Two cups on the door of a wafer load port hold the pod's door by vacuum while both are drawn back and lowered. Each cup surrounds a hollow metal pin that lets the vacuum in.

Datum: the port door's front face; depths go into the door.

- Recess in the door: 42 mm across, 5 deep, flat floor.
- Pin: a hub 11.5 across rises 1.5 from that floor, and a flange 14.5 across lies over it. Together they must hold the cup and seal it.
- A socket spanner up to 20 across must reach the pin through the cup.
- The pod's door is flat. It comes to rest flush with the datum or up to 1 mm before it.
- Pull: at least 50 N per cup at −60 kPa.
- Wiped with isopropanol, beside open wafers; replaced yearly.
- 800 a year, plus spares.

A lip that seals at 38 mm gives 1,134 mm² × 0.06 N/mm² = 68 N, over the 50 asked. At 40 outside it keeps 1 mm from the recess wall, where it can spread when pressed flat.

The lip's front stands 1.5 before the door's face, so it touches even a pod door that rests 1 mm off. Its wall thins from about 1.9 at the floor to 1.1 at the rim, so the rim yields first. The sealing land is 1 mm wide.

The floor is 1.8 thick. The pin's flange squeezes it to 1.5, which seals both the recess and the pin without glue. The 11.1 bore is stretched over the 11.5 hub. Inside, the floor is 28 across and lets the socket through.

FKM bears the alcohol. The shape is round and has no undercut, so a simple two-part mould does. It parts behind the lip and leaves no flash on the sealing land.

The model, in FreeCAD:

```python
"""Suction cup. z = 0 is the port door's front face, and z points out toward the pod, so depths in the door are negative."""

import FreeCAD as App
import Part
from FreeCAD import Vector

CUP_D, CUP_SEAT = 40, 5
CUP_LIP = 1  # its back, before the door: it meets the pod's door wherever that stands in its tolerance
CUP_BORE = 11.1
CUP_FLOOR = 1.8


def turned(points):
    """(diameter, z) round the z axis."""
    corners = [Vector(d / 2, 0, z) for d, z in points]
    half = Part.Face(Part.makePolygon(corners + corners[:1]))
    return half.revolve(Vector(0, 0, 0), Vector(0, 0, -1), 360)


# The pin squeezes its floor
cup = turned([(CUP_BORE, -CUP_SEAT), (30, -CUP_SEAT), (CUP_D, CUP_LIP), (CUP_D, CUP_LIP + 0.5), (CUP_D - 2, CUP_LIP + 0.5),
              (28, CUP_FLOOR - CUP_SEAT), (CUP_BORE, CUP_FLOOR - CUP_SEAT)])

result = cup
Part.show(result)
```
